- Carries the free rollers on the rim of an omnidirectional wheel; six stand round the hub.
- Datum: the wheel's axle and middle plane, with the part at the top.
- Small roller: axis 91 mm up, along the rim; 33 mm diameter, 50 mm long, bearing bores of 8 mm at its ends. It turns on an 8 mm pin with a 10 mm head and a 12 mm clip, 60 mm apart.
- Large rollers: 30° to each side, axes 82.5 mm from the axle, 50 mm diameter, 55 mm long. Their fixed 8 mm shaft ends reach 14.8 mm from the roller's middle; the inner rings end at 10.5 mm.
- The large rollers' ends are hollow: radius 15.8 at 10.5 mm from the middle, 18.3 at 22 mm, 19.5 at the lip.
- Hub: 110 mm diameter. Flat plates lie 9.5 mm before and behind the middle plane, with M3 screws 67 mm up.
- Load: 883 N on the small roller, or about 1,160 N on one large shaft end.
- 12,000 a year; wet floors.

The arms must reach inside turning rollers, so they are slim, curved and highly loaded. Investment casting gives that shape at 12,000 a year. 42CrMo4 at about 30 HRC gives the strength: the estimate is 420 MPa of compression where the arm makes room for a roller's lip, still to be tested.

The arms form a trough round the small roller with a 0.7 mm running gap. They are 18.4 mm wide at the root and 13 mm at the ears. The ears have an 8 mm bore and pads that leave 0.15 mm to each bearing.

Below each ear a 14 mm boss has an 8.04 mm socket, 4.5 mm deep, for a large roller's shaft end. Its 30° tilt follows that shaft.

The foot is 20 mm wide and bored to 110.1 mm. Its rear 4 mm are relieved by another 0.3 mm, so it slides onto the hub. M3 threads enter from both faces.

CAD program (CadQuery, mm):

```python
"""Roller support."""

import cadquery as cq

WHEEL_R = 107.5
LEAD = 0.5  # lead-in chamfers
SHELL_R, FOOT_PLAY = 55, 0.05  # the hub's shell, h7, on which the supports sit, and the play under each foot
FOOT_R, FOOT_RELIEF, FOOT_LEAD = SHELL_R + FOOT_PLAY, 0.3, 4  # the rear end of each foot is relieved, to lead it onto the shell
FLANGE_Z = -15.5
M3 = 3
M3_CORE = 2.5
BEARINGS = {"6001": (12, 28, 8), "6003": (17, 35, 10), "698": (8, 19, 6), "6801": (12, 21, 5), "6803": (17, 26, 5), "6903": (17, 30, 7)}
PAIRS = 6
PAIR_ANGLE = 180 / PAIRS
BIG_BARREL_R = 25
BIG_BARREL_HALF = 27.5
SMALL_BARREL_R = 16.5
SMALL_BARREL_HALF = 25
BIG_BARREL_Y, SMALL_BARREL_Y = WHEEL_R - BIG_BARREL_R, WHEEL_R - SMALL_BARREL_R
SMALL_BARREL_BEARING = BEARINGS["698"]
BARREL_CORE_HALF = 22
BARREL_MOUTH_R = 18.3
BARREL_LIP_R = 19.5
BARREL_HUB_HALF = 10.5
BARREL_CUP_R = 15.8
SHAFT_END_D = 8
EARS_W = 59.5
PIN_HOLE = SMALL_BARREL_BEARING[0]
E_CLIP = (6, 12, 0.7)
DRIVE_PLATE_T = 6
SUPPORT_HALF = -FLANGE_Z - DRIVE_PLATE_T
PLATE_SCREW_R = 67
PLATE_TOP = 73
NECK_Y = 65.7
NECK_HALF = 5.4
FOOT_HALF, FOOT_Y, FOOT_WINDOW = 10, 61, (14, 5, 59.8)  # the window's length, width and height
ARM_W, ARM_END_W, ARM_TAPER_X, ARM_TOP, ARM_UNDER = 18.4, 13, 13, 76.5, ((0, 67.5), (17, 67.5), (26, 70.5))
EAR_D, BOSS_D, PAD_D, PAD_PLAY, RUN_GAP = ARM_END_W, 14, 11, 0.15, 0.7
SOCKET_D, SOCKET_DEPTH, PLATE_TAP = SHAFT_END_D + 0.04, 4.5, 8


def revolved(*points):
    """Half a section through (r, z) points, revolved about z."""
    return cq.Workplane("XZ").polyline(points).close().revolve(360, (0, 0, 0), (0, 1, 0))


def lip_room():
    """What the wall and lip of a large barrel sweep, with the running gap."""
    outside, end = BIG_BARREL_R + RUN_GAP, BIG_BARREL_HALF + 2 * RUN_GAP
    wall = revolved((BARREL_CUP_R - RUN_GAP, BARREL_HUB_HALF), (BARREL_MOUTH_R - RUN_GAP, BARREL_CORE_HALF), (BARREL_LIP_R - 0.4, end), (outside, end), (outside, BARREL_HUB_HALF))
    return wall.faces(">Z").edges(cq.selectors.RadiusNthSelector(0)).fillet(2)


def saddle_room():
    """What a small barrel sweeps, with the running gap."""
    radius, half = WHEEL_R + RUN_GAP, SMALL_BARREL_HALF + RUN_GAP
    end_y = (radius**2 - half**2) ** 0.5
    return (
        cq.Workplane("XY")
        .moveTo(-half, SMALL_BARREL_Y)
        .lineTo(half, SMALL_BARREL_Y)
        .lineTo(half, end_y)
        .threePointArc((0, radius), (-half, end_y))
        .close()
        .revolve(360, (0, SMALL_BARREL_Y, 0), (1, SMALL_BARREL_Y, 0))
    )


def foot_room(rear, front):
    """The shell, with the play and the relief under a foot that lies from z = rear to front."""
    return revolved((0, rear), (FOOT_R + FOOT_RELIEF, rear), (FOOT_R + FOOT_RELIEF, rear + FOOT_LEAD), (FOOT_R, rear + FOOT_LEAD), (FOOT_R, front), (0, front))


def socket_plane(side):
    """The face of a support on which a large barrel's inner ring bears; its normal points into that barrel."""
    turn = cq.Location((0, 0, 0), (0, 0, 1), -side * PAIR_ANGLE)
    origin = (turn * cq.Location((-side * (BARREL_HUB_HALF + PAD_PLAY), BIG_BARREL_Y, 0))).toTuple()[0]
    normal = (turn * cq.Location((side, 0, 0))).toTuple()[0]
    return cq.Plane(origin, (0, 0, 1), normal)


def support_body():
    """The Y of a support, without its holes. Its arms are a trough round the small barrel, widest at their root."""
    ear_in, ear_out, pin = SMALL_BARREL_HALF + RUN_GAP, EARS_W / 2, SMALL_BARREL_Y

    arms = [*ARM_UNDER, (ear_out, ARM_TOP), (ear_out, pin), (ear_in, pin), (ear_in, ARM_TOP), (0, ARM_TOP)]
    arms += [(-x, y) for x, y in arms[::-1] if x]
    body = cq.Workplane("XY").polyline(arms).close().extrude(ARM_W / 2, both=True)

    plan = [(ARM_TAPER_X, ARM_W / 2), (ear_in, ARM_END_W / 2), (EARS_W, ARM_END_W / 2)]
    plan += [(x, -z) for x, z in plan[::-1]]
    plan += [(-x, -z) for x, z in plan]
    body = body.intersect(cq.Workplane("XZ").polyline(plan).close().extrude(WHEEL_R, both=True))

    for side in (1, -1):
        body = body.cut(
            lip_room()
            .rotate((0, 0, 0), (0, 1, 0), 90 * side)
            .translate((0, BIG_BARREL_Y, 0))
            .rotate((0, 0, 0), (0, 0, 1), side * PAIR_ANGLE)
        )

    foot = [(FOOT_HALF, SHELL_R - 5), (FOOT_HALF, FOOT_Y), (NECK_HALF, NECK_Y + 0.5), (NECK_HALF, NECK_Y + 3), (NECK_HALF + 2, PLATE_TOP)]
    foot += [(-x, y) for x, y in foot[::-1]]
    window = cq.Workplane("XY").center(0, FOOT_WINDOW[2]).slot2D(*FOOT_WINDOW[:2]).extrude(SUPPORT_HALF, both=True)
    body = body.union(cq.Workplane("XY").polyline(foot).close().extrude(SUPPORT_HALF, both=True).cut(window))

    # room for the pin's head and clip
    pin_room = cq.Workplane("XY", origin=(0, pin, 0)).box(2 * EARS_W, E_CLIP[1] + 2 * LEAD, 2 * BOSS_D)
    for side in (1, -1):
        boss = cq.Workplane(socket_plane(side)).circle(BOSS_D / 2).extrude(-(SOCKET_DEPTH + 1))
        body = body.union(boss.cut(pin_room))

    body = body.cut(saddle_room())
    for side in (1, -1):
        ear_plane = cq.Workplane("YZ", origin=(side * ear_in, pin, 0))
        body = body.union(ear_plane.circle(EAR_D / 2).extrude(side * (ear_out - ear_in), combine=False))
        body = body.union(ear_plane.circle(PAD_D / 2).extrude(-side * (RUN_GAP - PAD_PLAY), combine=False))
    return body


support = support_body().cut(foot_room(-SUPPORT_HALF, SUPPORT_HALF))
support = support.cut(cq.Workplane("YZ", origin=(0, SMALL_BARREL_Y, 0)).circle(PIN_HOLE / 2).extrude(EARS_W / 2, both=True))
for side in (1, -1):
    support = support.copyWorkplane(cq.Workplane(socket_plane(side))).cskHole(SOCKET_D, SOCKET_D + 2 * LEAD, 90, SOCKET_DEPTH)
support = support.cut(cq.Workplane("XY", origin=(0, PLATE_SCREW_R, 0)).circle(M3_CORE / 2).extrude(2 * SUPPORT_HALF, both=True))
for side in (1, -1):
    support = support.cut(cq.Workplane("XY", origin=(0, PLATE_SCREW_R, side * SUPPORT_HALF)).circle(M3 / 2).extrude(-side * PLATE_TAP))

result = support
```
